The trip latch of a breaker swings between two steel side plates. It needs a short pivot on each plate, and this part is that pivot.

- Side plate: 1.2 mm thick, with a 2.2 mm hole countersunk 0.4 mm deep on its outer face. Nothing may stand out beyond that face, because the case wall is next to it.
- Latch ear: 1.2 mm thick, with a 3.1 mm hole; it runs 0.15 mm from the plate's inner face.
- The latch is slipped sideways onto the first pivot before the second plate goes on. It can move 1.7 mm.
- Load: about 40 N across the pivot while the breaker closes. The latch swings 18° at each trip and reset, on grease.
- Yearly need: 80,000.

Sideways room decides the length. The ear reaches 1.35 mm from the plate, and the latch can shift only 1.7 mm during assembly. A journal 1.6 mm long covers the ear and still lets the latch slip on.

The journal is 3 mm in diameter, 0.1 mm under the ear's hole, with a 0.15 mm chamfer to lead it in. Behind it a shoulder bears on the plate, and a 2.2 mm tenon passes through and is riveted into the countersink, flush with the outer face.

The load is light: 40 N / 3.8 mm² is about 11 MPa of shear in the tenon. Wear is slight too: the ear bears on the journal with 40 N / (3 mm × 1.2 mm), about 11 MPa, and a swing of 18° rubs 0.47 mm on grease, so 10,000 trips and resets add up to 9.4 m. The stud is therefore 16MnCr5 as headed, not hardened: the tenon must be soft to spread without cracking, and beside a journal only 1.6 mm long it can't be annealed alone. Cold heading forms shoulder and tenon from wire without chips, which suits 80,000 a year. The tenon is headed straight, 2.2 mm in diameter and 1.36 mm long; the 0.16 mm beyond the plate's thickness fills the countersink. The model shows the stud after riveting.

The model, in build123d:

```python
"""Latch stud, as riveted into its plate; latch_stud_profile(False) gives it as headed."""

from build123d import *

SIDE_T = 1.2
PIN_D = 3
PIN_LEAD = 0.15
YOKE_X = 8.1
SIDE_X = 9.7
STUD_D = 4
STUD_TENON = 2.8
PIN_TENON = 2.2
RIVET_SINK = 0.4


def outline(points, r=0):
    """A polygon with corners of radius r; a third number gives a corner a radius of its own."""
    if sum(a[0] * b[1] - a[1] * b[0] for a, b in zip(points, [*points[1:], points[0]])) < 0:
        points = points[::-1]
    with BuildSketch() as sketch:
        Polygon(*[p[:2] for p in points], align=None)
        for p in points:
            if radius := p[2] if len(p) > 2 else r:
                fillet(sketch.vertices().sort_by_distance((p[0], p[1], 0))[0], radius)
    return sketch.sketch


def tenon(d, sheet, riveted):
    """Its profile from the shoulder outward, as (radius, height): spread into the countersink, or as headed with the metal to fill it."""
    r = d / 2
    if riveted:
        return [(r, sheet - RIVET_SINK), (r + RIVET_SINK, sheet), (0, sheet)]
    length = sheet + RIVET_SINK**2 * (r + RIVET_SINK / 3) / r**2
    return [(r, length), (0, length)]


def stud_profile(journal, sheet, root, riveted, d=STUD_D, tenon_d=STUD_TENON):
    """Z from its shoulder. A root fills the countersink of a sheet that has one on each face."""
    r, neck = d / 2, tenon_d / 2
    shoulder = [(neck + root, 0), (neck, root)] if root else [(neck, 0)]
    return [(0, -journal), (r - PIN_LEAD, -journal), (r, PIN_LEAD - journal), (r, 0), *shoulder, *tenon(tenon_d, sheet, riveted)]


def latch_stud_profile(riveted=True):
    return stud_profile(SIDE_X - YOKE_X, SIDE_T, 0, riveted, PIN_D, PIN_TENON)


profile = latch_stud_profile()

with BuildPart() as pin:
    revolve(Plane.XZ * outline(profile), Axis.Z)

result = pin.part
```
